Cabinet cables plug into sockets on a steel shelf behind a robot's base plate. The sockets' live backs hang below the shelf and need an enclosure that keeps out dust and wiping water.

Datum: shelf underside, on its centre line at the plate's back; x right as seen from behind, y rearward.
- Two M20 sockets at (±25, 126); three M16 at (±25, 92) and (25, 62). Their tails reach 15 mm down.
- Two earth studs at (±6, 56), with lugs, inside. Two more at (±44, 34) stay outside.
- The shelf is the lid: 4.5 mm holes at (±46, 46 and 146); its rear edge is at y = 152.
- Each lead leaves straight below its socket through a sealed gland, M20 × 1.5 or M16 × 1.5 to match.
- An M5 earth lug must reach bare metal outside, near (-44, 48).
- The drives on either side leave 130 mm of width.

One per robot, 120 a year.

A folded box would need welded, tight corners and bosses for its threads. At 120 a year I mill this one from solid 6061: 104 × 112 mm and 45 high, which fits between the drives with 13 mm to spare on each side.

The room inside is 40 mm deep, so 25 mm remain for the leads between the socket tails and the floor. Its corners are rounded at R20. That suits a long cutter and leaves solid metal for the four M4 lid screws and, from below, the M5 earth screw.

Walls are 6 mm. A rebate along the rim, 4 mm wide and 1.6 deep, takes a 2 mm gasket, which the lid squeezes by 0.4 mm. The 5 mm floor gives the glands about three turns of 1.5 mm thread. The box is anodised, with the earth pad left bare.

The part in CadQuery (millimetres):

```python
"""Connector box. Shuts in the sockets' backs and their earth studs; every lead leaves through a gland in its floor.

The origin is the brief's datum and z points up, but y points forward, to the base plate: the brief's y values are negative here.
"""

import cadquery as cq

G18, G14 = 9.73, 13.16  # ISO 228 pipe threads G1/8 and G1/4
PITCH = {3: 0.5, 4: 0.7, 5: 0.8, 6: 1, 8: 1.25, 12: 1.75, 16: 1.5, 20: 1.5, G18: 0.907, G14: 1.337}
TAP_DRILL = {3: 2.5, 4: 3.3, 5: 4.2, 6: 5, 8: 6.8, 12: 10.2, 16: 14.5, 20: 18.5, G18: 8.8, G14: 11.8}
DRILL_PAST = 3  # pitches of drilled hole below a blind thread
GASKET_SEAT = 1.6
BRACKET_W = 104
SHELF_L = 152
BRACKET_R = 6
BACK_THREAD = 10
BOX_L, BOX_H, BOX_WALL, BOX_FLOOR, BOX_ROOM_R, BOX_GASKET_W, BOX_THREAD = 112, 45, 6, 5, 20, 4, 11
POWER_SOCKETS = ((25, -126), (-25, -126))  # on the shelf: across, and from the plate's back
SIGNAL_SOCKETS = ((25, -92), (-25, -92))
VALVE_SOCKET = (25, -62)
BOND_STUDS = ((-44, -34), (44, -34))  # outside it, for the leads to the box and to the plate
BOX_EARTH = (BOND_STUDS[0][0], -48)
POWER_SOCKET_THREAD = 20
SIGNAL_SOCKET_THREAD = 16


def grid_of(pitch, across, along, centre=(0, 0)):
    return [(centre[0] + pitch[0] * (i - (across - 1) / 2), centre[1] + pitch[1] * (j - (along - 1) / 2))
            for i in range(across) for j in range(along)]


def under(z):
    """A face that looks down; x is as in the piece, y is reversed."""
    return cq.Workplane(cq.Plane(origin=(0, 0, z), xDir=(1, 0, 0), normal=(0, 0, -1)))


def seen_from_below(points):
    return [(x, -y) for x, y in points]


BOX_MIDDLE = (0, BOX_L / 2 - SHELF_L)
BOX_HOLES = grid_of((BRACKET_W - 2 * BRACKET_R, BOX_L - 2 * BRACKET_R), 2, 2, BOX_MIDDLE)
SOCKET_HOLES = {POWER_SOCKET_THREAD: POWER_SOCKETS, SIGNAL_SOCKET_THREAD: (*SIGNAL_SOCKETS, VALVE_SOCKET)}  # a gland lies under each


def drill_depth(d, thread):
    return round(thread + DRILL_PAST * PITCH[d])


def tapped(body, face, points, d, thread):
    return (
        body.copyWorkplane(face)
        .pushPoints(points).hole(d, thread)
        .pushPoints(points).hole(TAP_DRILL[d], drill_depth(d, thread))
    )


def rounded(size, radius, depth):
    return (
        cq.Workplane("XY")
        .center(*BOX_MIDDLE)
        .rect(*size)
        .extrude(-depth)
        .edges("|Z")
        .fillet(radius)
    )


def box_room(depth, wider=0):
    return rounded([size - 2 * (BOX_WALL - wider) for size in (BRACKET_W, BOX_L)], BOX_ROOM_R + wider, depth)


top = cq.Workplane("XY")

box = (
    rounded((BRACKET_W, BOX_L), BRACKET_R, BOX_H)
    .cut(box_room(BOX_H - BOX_FLOOR))
    .cut(box_room(GASKET_SEAT, BOX_GASKET_W))
)
box = tapped(box, top, BOX_HOLES, 4, BOX_THREAD)
for d, places in SOCKET_HOLES.items():
    box = box.copyWorkplane(top).pushPoints(places).hole(d, BOX_H)
box = tapped(box, under(-BOX_H), seen_from_below([BOX_EARTH]), 5, BACK_THREAD)

result = box
```
